Inner half of a toy robot's left gear housing. It carries the shafts' inner ends and half of the motor. Datum: middle of the body's lower front edge; x left, y back, z up, in mm. Shaft places are (y, z).
- The outer half meets it at x 17.7, with 2.4 holes at (76, 27.6), where its floor lies at x 24.3, and (42, 16.2). Thread-forming screws, 2.2 across, come through them and end at x 18.9 and 12.3.
- Motor 20 x 15 x 25, along y at x 17.7, z 26.5, front face y 61.3, end bosses 6 and 10 across. Its worm, 6 across, ends at y 70.8.
- Steel pins, 2 across: (68, 19.5), end x 13.1; (73.6, 12.45), end x 15.1.
- Axle, 4 across: (82.5, 17), end x 12.2. It turns, pushes inward, and loads its bearing with 20 N.
- Turning faces: x 16.65 on the first pin and the axle, 16.85 on the second.
- From y 73 a body wall stands at x 14.8, with a 7.1 hole round the axle. A circuit board reaches x 11.2.
- 15,000 yearly.

PA6 suits a greased plain bearing, and moulding puts all three shaft seats in one piece of steel. The general wall is 1.1 mm, and the joint runs through the motor's axis, so the motor is laid in and clamped by its flats and end bosses.

The axle's bore is 4.15 mm and blind. Its floor, at x 12.05, takes an inward push. About 3.7 mm of length carries the axle: 20 / (4 x 3.7) = 1.4 N/mm². The bearing's boss passes through the hole in the body wall, because the housing alone is too shallow for that length.

The first pin ends in a closed boss, tied by a 3.6 mm web to the bulge that clears the worm; without the web the mould would need a thin blade of steel there. Raised pads at x 16.5 and 16.7 leave each turning face 0.15 mm of play and keep it off the wall. Two pilot holes take the screws.

The part in CadQuery (millimetres):

```python
"""Left gear cover."""

import math
import cadquery as cq

DRAFT = 0.5
LEAD_IN = 0.3
GRID = 15
FLAT_GROOVE = 3.15
GROOVE_WALL = 1.2
NOTCH_X = 13
WALL = 1.8
AXLE_Y, AXLE_Z = 5.5 * GRID, 17
PILOT_D = 1.8
BOSS_D = 4.4
BAY_TOP = 14
MODULE = 0.5
WORM_WHEEL_Z, PINION_Z, MIDDLE_Z, OUTPUT_Z = 18, 12, 24, 28
WORM_D = 5
WORM_TIP_D = WORM_D + 2 * MODULE
WORM_GEAR_AT, OUTPUT_AT = (68, 19.5), (AXLE_Y, AXLE_Z)  # y, z
FIRST_CENTRES, SECOND_CENTRES = MODULE * (PINION_Z + MIDDLE_Z) / 2, MODULE * (PINION_Z + OUTPUT_Z) / 2
SPAN = math.dist(WORM_GEAR_AT, OUTPUT_AT)
SPREAD = math.acos((FIRST_CENTRES**2 + SPAN**2 - SECOND_CENTRES**2) / (2 * FIRST_CENTRES * SPAN))
HEADING = math.atan2(OUTPUT_AT[1] - WORM_GEAR_AT[1], OUTPUT_AT[0] - WORM_GEAR_AT[0]) - SPREAD
MIDDLE_AT = (WORM_GEAR_AT[0] + FIRST_CENTRES * math.cos(HEADING), WORM_GEAR_AT[1] + FIRST_CENTRES * math.sin(HEADING))
PIN_D = 2
WORM_PIN_L = 14
PIN_END = 27.1
END_PLAY = 0.15
THRUST_PAD, PIN_PAD_D, AXLE_PAD_D = 0.4, 3.8, 5.8  # each gated face runs on a pad, which keeps its gate's vestige off the wall
CASE_X, CASE_SPLIT, CASE_WALL, CRADLE_X = (15, 25.4), 17.7, 1.1, (11.7, 21.8)
PIN_PAD = 0.6  # lengthens the middle pin's seat in the cover
PIN_TIE_W = 3.6  # joins the boss of the worm gear's pin to the cover's bulge
MOTOR_H = 15
MOTOR_L = 25
MOTOR_NOSE = (6, 1.6)
MOTOR_TAIL = (10, 2)
MOTOR_Y = 61.3
MOTOR_Z = WORM_GEAR_AT[1] + (WORM_D + MODULE * WORM_WHEEL_Z) / 2
CASE_TOP, CASE_FOOT = MOTOR_Z + MOTOR_H / 2 + CASE_WALL, FLAT_GROOVE + GROOVE_WALL
CASE_OUTLINE = [(MOTOR_Y, CASE_TOP), (MOTOR_Y, 17.6), (69.3, CASE_FOOT), (78, CASE_FOOT), (91.5, 11.5), (91.5, 22.5), (72.9, CASE_TOP)]
WORM_ROOM_Z = MOTOR_Z - WORM_TIP_D / 2 - 0.5
CASE_SCREWS = [(CASE_X[1] - CASE_WALL, 76, 27.6), (CASE_SPLIT, 42, BAY_TOP + BOSS_D / 2)]  # x where the bosses meet, y, z
BEARING_D = 7
BEARING_BORE = 4.15
INNER_BOSS_X = 12
AXLE_X = (12.2, 61.3)
AXLE_STOP_X = AXLE_X[0] - END_PLAY  # the floor of the inner bearing, which takes a push on the wheel
SLOPE = math.tan(math.radians(DRAFT))


def patch(u, v):
    """A rectangle between two pairs of limits."""
    return cq.Sketch().push([(sum(u) / 2, sum(v) / 2)]).rect(abs(u[1] - u[0]), abs(v[1] - v[0]))


def disc(d, at):
    return cq.Sketch().push([at]).circle(d / 2)


def about(centre, width):
    return centre - width / 2, centre + width / 2


def turned(points, at):
    """A section of (x, radius), revolved about the line along x through this (y, z)."""
    return cq.Workplane("XY", origin=(0, *at)).polyline(points).close().revolve(360, (0, 0, 0), (1, 0, 0))


def sideways(section, start, end):
    """The section in (y, z) from x = start to x = end; it has its size at start and narrows toward end by the draft."""
    return cq.Workplane("YZ", origin=(start, 0, 0)).placeSketch(section).extrude(end - start, taper=DRAFT)


def pilot_hole(x, at, depth):
    """A cored hole for a thread-forming screw, from x toward the body, with its lead-in."""
    r = PILOT_D / 2
    return turned([(x, 0), (x, r + LEAD_IN), (x - LEAD_IN, r), (x - depth, r - depth * SLOPE), (x - depth, 0)], at)


def case_plan(inset=0.0):
    """The gear case's side view."""
    plan = cq.Wire.makePolygon([cq.Vector(*p) for p in CASE_OUTLINE], close=True)
    plan = plan.fillet2D(3, [v for v in plan.Vertices() if v.X > MOTOR_Y + 1])
    if inset:
        plan = plan.offset2D(-inset, "intersection")[0]
    return cq.Sketch().face(plan)


def cradle(start, end):
    """The frame that holds the motor by its flats and its two end bosses."""
    rear = MOTOR_Y - MOTOR_L
    grow = abs(end - start) * SLOPE  # the opening widens toward end
    return (
        sideways(patch((rear - CASE_WALL, MOTOR_Y + CASE_WALL), about(MOTOR_Z, MOTOR_H + 2 * CASE_WALL)), start, end)
        .union(sideways(disc(BOSS_D, CASE_SCREWS[1][1:]), start, end))
        .cut(sideways(patch((rear - 0.05 - grow, MOTOR_Y + grow), about(MOTOR_Z, MOTOR_H + 2 * grow)), end, start))
    )


def motor_seats():
    plane = cq.Workplane("XZ", origin=(CASE_SPLIT, MOTOR_Y - 1, MOTOR_Z))
    nose = plane.circle(MOTOR_NOSE[0] / 2 + 0.02).extrude(-(CASE_WALL + 1.2))
    tail = plane.circle(MOTOR_TAIL[0] / 2 + 0.02).extrude(MOTOR_L + 2)
    return nose.union(tail)


def make_left_gear_cover():
    """The inner half, with a bulge for the worm and the axle's blind inner bearing, which passes through the body wall."""
    floor, bulge_end = CASE_X[0] + CASE_WALL, CASE_OUTLINE[-1][0] - 0.1
    cover = (
        sideways(case_plan(), CASE_SPLIT, CASE_X[0])
        .union(sideways(patch((MOTOR_Y + 0.5, bulge_end), (WORM_ROOM_Z - CASE_WALL, CASE_TOP - 0.5)), CASE_X[0], CRADLE_X[0]))
        .cut(sideways(case_plan(CASE_WALL), CASE_SPLIT, floor))
        .union(cradle(CASE_SPLIT, CRADLE_X[0]))
        .cut(sideways(patch((MOTOR_Y + CASE_WALL, bulge_end - CASE_WALL), (WORM_ROOM_Z, CASE_TOP - CASE_WALL - 0.5)), CASE_SPLIT, CRADLE_X[0] + CASE_WALL))
        .cut(motor_seats())
        .union(sideways(disc(BOSS_D, CASE_SCREWS[0][1:]), CASE_X[0], CASE_SCREWS[0][0]))
    )
    for (meet, *at), depth in zip(CASE_SCREWS, (CASE_SCREWS[0][0] - floor, CASE_SPLIT - CRADLE_X[0])):
        cover = cover.cut(pilot_hole(meet, at, depth))

    # The bearing has its size at the outside of the body wall.
    bearing_d = BEARING_D + 2 * (CASE_X[0] - NOTCH_X - WALL) * SLOPE
    cover = cover.union(sideways(disc(bearing_d, OUTPUT_AT), CASE_X[0], AXLE_STOP_X - CASE_WALL))
    for d, at in ((PIN_PAD_D, WORM_GEAR_AT), (AXLE_PAD_D, OUTPUT_AT)):
        cover = cover.union(sideways(disc(d, at), floor, floor + THRUST_PAD))

    # The worm gear's pin ends in a blind boss, which is tied to the bulge; the body wall shuts in the other.
    cover = (
        cover.union(sideways(disc(BOSS_D, WORM_GEAR_AT), CASE_X[0], INNER_BOSS_X))
        .union(sideways(disc(BOSS_D, MIDDLE_AT), floor, floor + PIN_PAD))
        .union(sideways(patch(about(WORM_GEAR_AT[0], PIN_TIE_W), (WORM_GEAR_AT[1], WORM_ROOM_Z - CASE_WALL / 2)), CASE_X[0], INNER_BOSS_X))
    )
    pin_r = PIN_D / 2 + 0.05
    for at, r, mouth, end in (
        (WORM_GEAR_AT, pin_r, floor + THRUST_PAD, PIN_END - WORM_PIN_L - 0.1),
        (MIDDLE_AT, pin_r, floor + PIN_PAD, CASE_X[0]),
        (OUTPUT_AT, BEARING_BORE / 2, floor + THRUST_PAD, AXLE_STOP_X),
    ):
        cover = cover.cut(turned([(mouth, 0), (mouth, r + LEAD_IN), (mouth - LEAD_IN, r), (end, r), (end, 0)], at))
    return cover


result = make_left_gear_cover()
```
